A powered elbow device needs its forearm length set over 40 mm, in steps of 10, by a therapist with a hex key. You are designing the member that slides.

All positions are from the elbow axis, at the shortest setting. It runs in a plastic tunnel, 12.3 mm high and 6.5 thick, from x = -15.8 to 44. Two M3 clearance holes come up through the tunnel's 3.5 mm floor at x = 29 and 39. In one broad side wall lies a blind groove, 3.6 mm wide and 2.1 deep, from x = -7.5 to 35.5, meant to end the travel. The wall opposite is open from x = -15.8 to 12. The outer piece, which carries the wrist, has a matching socket from x = 44.2 to 62, with M3 countersunk holes from below at 49 and 58.

In the worst case the wrist pushes with 30 N, 196.5 mm from the axis at full length, in the plane of the 12 mm height. Twenty are needed a year.

At full length the moment at the front clamp hole is 30 x (196.5 - 39) = 4.7 N m. A 12 x 6 mm bar with a 3 mm hole down its height keeps a section of 72 mm³, so it sees 66 MPa. Printed PETG yields near 50; aluminium 6061-T6 yields at 240.

That size is a stock flat bar. It is sawn to 77.5 mm, drilled and tapped in a jig, and tumbled to take off the burrs. Nothing needs milling.

Six M3 threads, 10 mm apart from x = -11 to 39, meet the two clamp holes at every step, so two screws always hold. Two more at 49 and 58 fix the outer piece. Crosswise at x = -6 sits a countersunk M3 thread. Its screw goes in through the open wall once the bar is in the tunnel. It lies flush on one side, and its tip runs in the groove and stops the bar at both ends of the 40 mm.

Sideways it is weaker: about 100 N at the wrist would bend it.

The part in build123d (millimetres):

```python
"""Slide bar. Flat bar 12 x 6, tapped M3 for the outer piece's two screws, for the clamp screws at each length, and for the screw that ends its travel."""

from build123d import *

SLIDE_TRAVEL, SLIDE_STEP = 40, 10
EDGE = 0.6  # added to a hole's diameter for its lead-in, where no countersink is given
M3_SINK = 6.9
BAR_FROM, BAR_TO, BAR_W, BAR_T, BAR_Y = -15.5, 62, 12, 6, 10
BAR_SCREWS = (49, 58)
TRAVEL_X = -6
CLAMP_X = 39
INWARD = Rot(-90, 0, 0)
INDEX_HOLES = [CLAMP_X - SLIDE_STEP * k for k in range(SLIDE_TRAVEL // SLIDE_STEP + 2)]
TRAVEL_SCREW = Pos(TRAVEL_X, BAR_Y + BAR_T / 2, 0) * INWARD


def span(x, y, z):
    """A box between two values on each axis."""
    return Pos(x[0], y[0], z[0]) * Solid.make_box(x[1] - x[0], y[1] - y[0], z[1] - z[0])


def about(size, middle=0):
    return middle - size / 2, middle + size / 2


def bore(d, depth, mouth=None):
    """A hole down from z = 0, with a 90 degree countersink or lead-in of that diameter."""
    r, rim = d / 2, (mouth or d + EDGE) / 2
    with BuildPart(mode=Mode.PRIVATE) as hole:
        with BuildSketch(Plane.XZ):
            Polygon((0, 0), (0, -depth), (r, -depth), (r, r - rim), (rim, 0), align=None)
        revolve(axis=Axis.Z)
    return hole.part


sunk = bore(3, BAR_T, M3_SINK)
with BuildPart() as bar:
    add(span((BAR_FROM, BAR_TO), about(BAR_T, BAR_Y), about(BAR_W)))
    with Locations(*[(x, BAR_Y, BAR_W / 2) for x in (*BAR_SCREWS, *INDEX_HOLES)]):
        Hole(1.5)
    with Locations(TRAVEL_SCREW):
        add(sunk, mode=Mode.SUBTRACT)

result = bar.part
```
